- Holds the pivot of a stove door's handle lever behind the door.
- Datum: pivot axis, which runs across the door, and the lever's middle plane.
- The support on the door is a flat face 6 mm in front of the axis. It has two M6 threads 22 mm above and below the axis, 10.75 mm inboard of the lever's plane.
- The pivot is a shoulder screw. Its shoulder ends 4.75 mm inboard of the lever's plane; from there it has 11 mm of M6 thread, secured by a nut 5.2 high and 10 across flats.
- The stove's side wall is 19 mm inboard of the lever's plane and starts 5 mm behind the axis. Nothing may touch it when the door shuts.
- Must also work upside down, for a door hung on the other side.
- Load: up to 530 N at the pivot.
- Warm and dry. 2,000 a year.

Only 14 mm lies between the end of the pivot's shoulder and the stove wall, and the nut has to fit in it too. I use 12 mm square bright steel bar, 64 long, and mill away half its width over the middle 28 mm. The pivot screw threads through the remaining 6 mm, and its nut sits in the notch within the bar's outline. That leaves about 2 mm to the wall, and room for a spanner on the nut.

The M6 cross thread has 3 mm of steel on each side. With 530 N square to the door over the 44 mm between bolts, the bending is 5,830 Nmm on 126 mm³, about 46 MPa, so mild steel does. The bolt holes are 6.6, and everything is symmetrical about the pivot, so the piece can be turned over. Blackening is finish enough.

CAD program (OpenSCAD, mm):

```openscad
/*
Latch guide.

The origin is on the pivot axis in the middle of the bar, 10.75 mm inboard of
the lever's middle plane; x points inboard, y away from the door, z up.
*/

$fn = 96;

SIDES = [-1, 1];
M6 = 6;
M6_CLEAR = 6.6;
GUIDE_W = 12;
GUIDE_L = 64;
GUIDE_PITCH = 44;
GUIDE_NOTCH = 28;

GUIDE_BOLTS = [for (s = SIDES) [0, s * GUIDE_PITCH / 2]];

eps = 0.01;

// Notched for the pivot's lock nut
module notch() {
    translate([0, -GUIDE_W, -GUIDE_NOTCH / 2])
        cube([GUIDE_W, 2 * GUIDE_W, GUIDE_NOTCH]);
}

module guide() {
    difference() {
        cube([GUIDE_W, GUIDE_W, GUIDE_L], center = true);

        notch();

        rotate([90, 0, 0])
            for (p = GUIDE_BOLTS)
                translate(p)
                    cylinder(d = M6_CLEAR, h = GUIDE_W + 2 * eps, center = true);

        rotate([0, 90, 0])
            cylinder(d = M6, h = GUIDE_W + 2 * eps, center = true);
    }
}

guide();
```
